Technicians reach a robot's computer and motor drivers through an opening in the back of its base shell, and this part closes it. Seen from behind, the opening is 220 mm wide and 80 mm high with 14 mm corners. The shell's outside leans 32 degrees from upright there and is domed: about 60 mm above and below the middle it has fallen away by roughly a centimetre. Four M3 threaded inserts sit in the shell, square to its surface, on 235 x 64 mm about the opening's middle, measured along the slope. The door must keep out dust and splashes from mopping, and bear a hand that leans on it. 100 are needed each year.

A flat plate would gape at the edges of a domed wall, so the door has to repeat the shell's curve. ABS sheet formed over a tool does that, and at 100 a year the tool can stay simple. The wall is 2.8 mm thick and follows the shell's outside at a distance of 0.15 mm.

Along the slope the opening is 80 / cos 32 = 94 mm high. I make the door 250 x 126 mm, so it overlaps by about 15 mm all round. That covers the inserts, whose centres lie 7.5 mm outside the opening's sides, and leaves as much again to the door's own edge. The corners are rounded to 24 mm.

The four 3.4 mm holes are drilled square to the curved wall, in line with the inserts, so the screw heads lie flat. The sheet is trimmed square first, and its corners are routed afterwards.

The model, in CadQuery:

```python
"""Service door."""

import math
import cadquery as cq

CLEAR = {3: 3.4, 4: 4.5, 5: 5.5, 6: 6.6, 8: 9}  # clearance holes, ISO 273
GLUE = 0.15
BASE_Y = -68
BASE_ROWS = ((14, 289, 330, BASE_Y, 4.4, 0), (76, 286, 327, BASE_Y, 4.4, 0), (130, 282, 322, BASE_Y, 4.3, 0.01), (195, 274, 312, -70, 4.1, 0.03), (252, 261, 294, -74, 3.8, 0.055),
             (288, 247, 272, -78, 3.6, 0.065), (311, 228, 246, -80, 3.4, 0.07), (321, 203, 203, -68, 3.2, 0.07), (324, 190, 150, -30, 2.9, 0.06), (329, 180, 118, -6, 2.7, 0.03),
             (340, 174, 105, 0, 2.6, 0), (358, 171, 101, 0, 2.6, 0))
DOOR = (250, 126)
DOOR_AT = (218, 238)
DOOR_TILT = 32
DOOR_WALL = 2.8
DOOR_SCREWS = (235, 64)


def evened(rows, step):
    """Rows at even steps, on curves that pass through the given ones and never overshoot them."""
    steps = [math.hypot(b[0] - a[0], max(abs(b[1] - a[1]), abs(b[2] - a[2]))) for a, b in zip(rows, rows[1:])]
    rates = [[(v - u) / h for u, v in zip(a, b)] for a, b, h in zip(rows, rows[1:], steps)]
    slopes = [rates[0], *([2 * p * q / (p + q) if p * q > 0 else 0 for p, q in zip(a, b)] for a, b in zip(rates, rates[1:])), rates[-1]]
    out, count = [], round(sum(steps) / step)
    for i in range(count + 1):
        s, k = i * sum(steps) / count, 0
        while k < len(steps) - 1 and s > steps[k]:
            s, k = s - steps[k], k + 1
        t, h = s / steps[k], steps[k]
        out.append([(1 + 2 * t) * (1 - t) ** 2 * a + t * (1 - t) ** 2 * h * p + t * t * (3 - 2 * t) * b + t * t * (t - 1) * h * q for a, b, p, q in zip(rows[k], rows[k + 1], slopes[k], slopes[k + 1])])
    return out


def front_line(row, count=20):
    """Points along the front half of a row's outline, from +x to -x."""
    z, a, b, y, n, rise = row
    turns = [k * math.pi / 400 for k in range(401)]
    depths = [math.sin(t) ** (2 / n) if 0 < k < 400 else 0 for k, t in enumerate(turns)]
    fine = [(a * math.copysign(abs(math.cos(t)) ** (2 / n), math.cos(t)), d) for t, d in zip(turns, depths)]
    run = [0]
    for p, q in zip(fine, fine[1:]):
        run.append(run[-1] + math.hypot((q[0] - p[0]) / a, q[1] - p[1]))
    between, i = [], 0
    for k in range(1, count):
        s = run[-1] * k / count
        while run[i + 1] <= s:
            i += 1
        between.append([u + (v - u) * (s - run[i]) / (run[i + 1] - run[i]) for u, v in zip(fine[i], fine[i + 1])])
    return [cq.Vector(x, y - b * d, z + rise * b * d) for x, d in (fine[0], *between, fine[-1])]


def skin(rows, inset=0):
    """The smooth solid through the rows, or the one that lies inset inside it."""
    rows = evened(rows, 18)
    fronts = [front_line(row) for row in rows]
    backs = [[cq.Vector(-p.x, 2 * row[3] - p.y, 2 * row[0] - p.z) for p in line] for row, line in zip(rows, fronts)]
    last, wires = len(rows) - 1, []
    for k, row in enumerate(rows):
        edges = []
        for turn, lines in ((1, fronts), (-1, backs)):
            line, points = lines[k], []
            ends = [cq.Vector(0, -1, row[5]).normalized() * turn, cq.Vector(0, 1, -row[5]).normalized() * turn]
            for i, along in enumerate([ends[0], *(q - p for p, q in zip(line, line[2:])), ends[1]]):
                inward = along.cross(lines[min(k + 1, last)][i] - lines[max(k - 1, 0)][i]).normalized()
                if k in (0, last):
                    inward = cq.Vector(inward.x, inward.y, 0) * (1 / (1 - inward.z**2))
                points.append(line[i] + inward * inset)
            reach = (points[1] - points[0]).Length
            edges.append(cq.Edge.makeSpline(points, tangents=[way * reach for way in ends], parameters=list(range(len(points))), scale=False))
        wires.append(cq.Wire.assembleEdges(edges))
    return cq.Solid.makeLoft(wires)


def base_skin(inset=0):
    return skin(BASE_ROWS, inset)


def grid(size, at=(0, 0)):
    return [(at[0] + s * size[0] / 2, at[1] + t * size[1] / 2) for s in (1, -1) for t in (1, -1)]


DOOR_PLANE = cq.Plane((0, *DOOR_AT), (-1, 0, 0), (0, math.cos(math.radians(DOOR_TILT)), math.sin(math.radians(DOOR_TILT))))
TO_DOOR = DOOR_PLANE.location.inverse


def on_rear_wall(line, shell):
    """Where a line meets the back of the shell; z points outward."""
    hit = max(line.intersect(shell).Vertices(), key=lambda v: v.Y).Center()
    wall = max(shell.Faces(), key=lambda f: f.Center().y)
    return cq.Plane(hit, normal=wall.normalAt(hit)).location


def door_fixings():
    shell = base_skin()
    reach = DOOR_PLANE.zDir * 100
    points = [DOOR_PLANE.toWorldCoords(point) for point in grid(DOOR_SCREWS)]
    return [on_rear_wall(cq.Edge.makeLine(p - reach, p + reach), shell) for p in points]


def door_blank(depth):
    """The service door's wall down to that depth, trimmed to its outline; z runs out through its middle."""
    return (
        cq.Workplane("XY")
        .workplane(offset=-depth)
        .rect(*DOOR)
        .extrude(depth + 20)
        .edges("|Z")
        .fillet(24)
        .intersect(cq.Workplane(obj=base_skin(-GLUE - DOOR_WALL).moved(TO_DOOR)))
        .cut(cq.Workplane(obj=base_skin(-GLUE).moved(TO_DOOR)))
    )


screw_holes = (
    cq.Workplane("XY")
    .pushPoints([TO_DOOR * place for place in door_fixings()])
    .cylinder(20, CLEAR[3] / 2)
)

result = door_blank(28).cut(screw_holes)
```
